Three times a year we need the light-coloured panel that fills the recess in the right flank of a patrol robot and closes the opening behind it. The recess floor lies 13 mm below the body's curved surface; at that surface the recess starts 66 behind the neck axis, spans 322 to 646 above the floor with its top rising to 671 at 600 back, steps up to 394 at its lower edge from 468 back, and runs out round the rear corner to a seam 228 from the centre plane. The opening in its floor reaches from 135 to 440 behind the neck and from 405 to 612 high, and people will brush and lean against the panel indoors.

The panel must follow a curved floor and bridge an opening of 305 by 207 mm, so it needs the body's own curvature. I form it from 3 mm ABS over a plug. The inner face is then the tool face, and it beds evenly on the recess floor with a glue line of 0.15 mm. Floor depth less wall and glue leaves its face 9.85 mm below the body's surface, where passing gates and shoulders are less likely to catch its edge.

The outline follows the recess, with the same step in its lower edge, and wraps round the rear corner to 228.5 mm from the centre plane. From 478 mm behind the neck a slot 30 mm high runs out through the rear end and shows the recess floor underneath. The router cuts slot and outline in one trimming, and white paint finishes it. Glue all round the opening holds it, so it has no holes for screws.

The part in build123d (millimetres):

```python
"""Side panel right."""

import math
from functools import cache
from itertools import accumulate, pairwise
from build123d import *

WALL = 3  # formed ABS and printed covers
BOND = 0.15  # glue line
LAYER = WALL + BOND  # from one shell's face to the face of the shell that it laps
SEAM = 1
DRAFT = 2
FAR = 1600  # longer than any piece
DECK_Z = 797
TRUNK = [(20, 330, -82, 34, 725, 6, 12, 0.13), (280, 330, -76, 40, 726, 6, 12, 0.13), (550, 326, -28, 88, 722, 5.5, 12, 0.13), (830, 314, 62, 178, 706, 4.5, 12, 0.13)]
TRUNK_EDGE = 34  # radius round the deck
SIDE_X = 228  # the side shells meet the deck and the rear cover here
BAY_DEPTH = 13
SIDE_PANEL = [(76, 332), (370, 327), (465, 398), (670, 407), (730, 440), (730, 640), (600, 661), (300, 648), (121, 634)]
SIDE_PANEL_RADII = [26, 28, 32, 60, 0, 0, 200, 500, 56]
VENT_Y, VENT_Z, VENT_W = 478, 494, 30  # slot in the white side panel


def prism(sketch, plane, start, end):
    """A sketch laid on a plane and drawn out from start to end along the plane's normal."""
    with BuildPart() as part:
        extrude(plane.offset(start) * sketch, end - start, dir=plane.z_dir)
    return part.part


def rounded(corners, radii):
    """A polygon with a radius at each corner (0: sharp)."""
    with BuildSketch() as sketch:
        Polygon(*corners, align=None)
        for corner, radius in zip(corners, radii if isinstance(radii, list) else [radii] * len(corners)):
            if radius:
                fillet(sketch.vertices().sort_by_distance((*corner, 0))[0], radius)
    return sketch.sketch


def row_point(row, angle):
    z, half, front, mid, back, full_front, full_back, narrowing = row
    cos, sin = math.cos(angle), math.sin(angle)
    depth, power = (back - mid, full_back) if sin > 0 else (mid - front, full_front)
    reach = (abs(cos) ** power + abs(sin) ** power) ** (-1 / power)
    return Vector(half * reach * cos * (1 - narrowing * max(reach * sin, 0) ** 2), mid + depth * reach * sin, z)


def row_at(rows, z):
    """The row at height z, on the one smooth curve through a few rows."""
    weights = [math.prod((z - other[0]) / (row[0] - other[0]) for other in rows if other is not row) for row in rows]
    return [sum(weight * value for weight, value in zip(weights, column)) for column in zip(*rows)]


def capped(rows, top, edge, rim):
    """Rows that turn over an edge radius and rise with the draft to height top, rim further in."""
    slope, turns = math.tan(math.radians(DRAFT)), [math.radians((90 - DRAFT) * k / 6) for k in range(7)]
    foot = top - rim * slope - edge
    steps = [(foot - (foot - rows[0][0]) * (k / 8) ** 2, 0) for k in range(8, 0, -1)]
    steps += [(foot + edge * math.sin(turn), edge * (1 - math.cos(turn))) for turn in turns]
    steps += [(foot + edge + rim * share * slope, edge + rim * share) for share in (0.12, 0.3, 0.6, 1)]
    return [(z, half - shrink, front + shrink, mid + shrink / 2, back - shrink, *shape) for height, shrink in steps for z, half, front, mid, back, *shape in [row_at(rows, height)]]


def skinned(rings, inset):
    """A smooth solid through rings of points, with its surface moved inward by inset."""
    grid = []
    if len(rings) > 2:
        knots = [0, *accumulate(sum((b - a).length for a, b in zip(*pair)) / len(pair[0]) for pair in pairwise(rings))]
        columns = [Edge.make_spline(list(column), parameters=knots).geom_adaptor() for column in zip(*rings)]
        stations = [a + (b - a) * k / 3 for a, b in pairwise(knots) for k in range(3)] + knots[-1:]
        rings = [[Vector(column.Value(station)) for column in columns] for station in stations]
    for before, ring, after in zip(rings[:1] + rings, rings, rings[1:] + rings[-1:]):
        moved = [point - (ring[(k + 1) % len(ring)] - ring[k - 1]).cross(after[k] - before[k]).normalized() * inset for k, point in enumerate(ring)]
        if ring is before or ring is after:
            end = Plane(moved[0], z_dir=(ring[5] - ring[0]).cross(ring[15] - ring[0]))
            moved = [point.project_to_plane(end) for point in moved]
        grid.append(moved + moved[:1])
    skin = Face.make_surface_from_array_of_points(grid, tol=0.02, min_deg=3, max_deg=3)
    return Solid(Shell([skin, *(Face(Wire([rim])) for rim in skin.edges() if (rim @ 0 - rim @ 1).length < 0.1)]))


def lofted(rows, inset, count=72, seam=90):
    """An upright body through rows."""
    return skinned([[row_point(row, math.radians(seam) + math.tau * k / count) for k in range(count)] for row in rows], inset)


@cache
def trunk(inset):
    """The rear body."""
    return lofted(capped(TRUNK, DECK_Z + 1, TRUNK_EDGE, 70), inset, 96, seam=-90)


def shell_of(body, keep, inset=0, wall=WALL):
    """The part of a body's skin that lies inside keep."""
    with BuildPart() as part:
        add(body(inset))
        add(keep, mode=Mode.INTERSECT)
        add(body(inset + wall), mode=Mode.SUBTRACT)
    return part.part


def side_panel_outline():
    vent = [(900, VENT_Z - VENT_W / 2), (VENT_Y, VENT_Z - VENT_W / 2), (VENT_Y, VENT_Z + VENT_W / 2), (900, VENT_Z + VENT_W / 2)]
    return rounded(SIDE_PANEL, SIDE_PANEL_RADII) - rounded(vent, VENT_W / 2 - 1)


@cache
def make_side_panel_left():
    return shell_of(trunk, prism(side_panel_outline(), Plane.YZ, SIDE_X + SEAM / 2, FAR), BAY_DEPTH - LAYER)


piece = make_side_panel_left()

with BuildPart() as part:
    add(piece.mirror(Plane.YZ))

result = part.part
```
